- Joins two pin sleeves into the link that pushes a digger's bucket round.
- The sleeves are 40 mm in outside diameter and 123 mm long. They are parallel, with their axes 216 mm apart.
- Force along the link: up to 45 kN in push and 31 kN in pull, reversing at every bucketful.
- The link turns between two side plates 124 mm apart, close to soil and stones.
- One for each machine, 1,000 a year.

A straight push between two sleeves needs only a bar, with ends that fit the sleeves well enough to weld. This one is laser-cut from 25 mm S355 plate and is 34 mm high. 45 kN over 25 x 34 mm is 53 MPa, which leaves room for the reversing load on the welds. At this length such a thick bar is far from buckling.

Each end is cut to a 20 mm radius, so it seats round the sleeve and holds the 216 mm spacing by itself in the jig. The height is 6 mm less than the sleeve's diameter, which leaves a step above and below for the weld.

The web sits in the middle of the 123 mm sleeves, with 49 mm free at each side, so a torch can reach both faces.

CAD program (CadQuery, mm):

```python
"""Link web."""

import cadquery as cq

BUSH_D = 40
ARM_T = 25
DIPPER_LEAN = 11
DIPPER_X = -95
LINK_Y = -600
BUCKET_Y = -695
LINK_PIN = (-182, -102)
BUCKET_LEAN = 7.5
EAR_PIN = (11, -160)


def at(frame, *point):
    return cq.Vector((frame * cq.Location(cq.Vector(*point))).toTuple()[0])


# Frames in the dipper's side view
SIDE_LINK = cq.Location(cq.Vector(DIPPER_X, LINK_Y, 0), cq.Vector(0, 0, 1), DIPPER_LEAN)
BUCKET = cq.Location(
    cq.Vector(DIPPER_X, BUCKET_Y, 0), cq.Vector(0, 0, 1), DIPPER_LEAN - BUCKET_LEAN
)
LINK_L = (at(BUCKET, *EAR_PIN) - at(SIDE_LINK, *LINK_PIN)).Length

bushes = (
    cq.Workplane("XY")
    .pushPoints([(0, 0), (LINK_L, 0)])
    .circle(BUSH_D / 2)
    .extrude(ARM_T)
)

web = (
    cq.Workplane("XY")
    .center(LINK_L / 2, 0)
    .rect(LINK_L - BUSH_D / 2, BUSH_D - 6)
    .extrude(ARM_T)
    .cut(bushes)
)

result = web
```
